Between a robot's column and the hood behind it, a gap in the top of the crossbeam needs a removable lid, under which cables pass. With the origin on the robot's centre at the arms' deck, and rearward positive, the neighbouring covers end at 68 mm either side with their tops at 27 mm height, the column's rear wall fills −3 to 0.3 mm in depth from 27.3 mm upward, and the hood begins at 62 mm. The only support is a steel tube whose top lies at 5 mm height, with M3 threads at 12 mm either side and 46 mm back; make 50 a year.

The lid is a flat plate, 2.5 mm thick and level with its neighbours at 27 mm. It is 135.4 mm wide, which leaves a 0.3 mm seam at each side. Its front edge tucks under the column's wall, so no slit shows there. That wall can stay on when the lid comes out: tilted 20° with its rear edge up, the lid takes 63 × cos 20° + 2.5 × sin 20° = 60.1 mm of the 61.7 mm between wall and hood. The rear edge stops 2 mm short of the hood.

The support lies 22 mm below the top. Two posts, 12 mm thick, stand on it in one piece with the plate, and leave the rest of the space free for cables. Each is bored 7.5 mm wide from above down to a 3 mm foot. Short M3 screws then clamp only the foot, and their heads sit 16 mm below the surface.

PA12 printed in powder gives plate and deep-bored posts together without a tool. White paint matches it to the other covers.

The model, in CadQuery:

```python
"""Middle cover."""

import cadquery as cq

WALL, SEAM = 2.5, 0.3
BEAM_Y1 = 60
LEDGE_X = 68
LEDGE_Z = 27
COLUMN_Y1 = 0
CORE_Z = -20
STAND_TUBE = 50
CLEARANCE = {2: 2.4, 2.2: 2.6, 2.5: 2.9, 2.9: 3.4, 3: 3.4, 4: 4.5, 5: 5.5}

MIDDLE_SCREWS = [(-12, 46), (12, 46)]

seat = CORE_Z + STAND_TUBE / 2

plate = cq.Workplane("XY", origin=(0, COLUMN_Y1 - 3, LEDGE_Z - WALL)).box(
    2 * (LEDGE_X - SEAM), BEAM_Y1 - (COLUMN_Y1 - 3), WALL, centered=(True, False, False)
)
posts = (
    cq.Workplane("XY", origin=(0, 0, seat))
    .pushPoints(MIDDLE_SCREWS)
    .circle(12 / 2)
    .extrude(LEDGE_Z - seat)
)
cover = (
    plate.union(posts)
    .faces(">Z")
    .workplane(origin=(0, 0, LEDGE_Z))
    .pushPoints(MIDDLE_SCREWS)
    .cboreHole(CLEARANCE[3], 2 * 3.75, LEDGE_Z - seat - 3)
)

result = cover
```
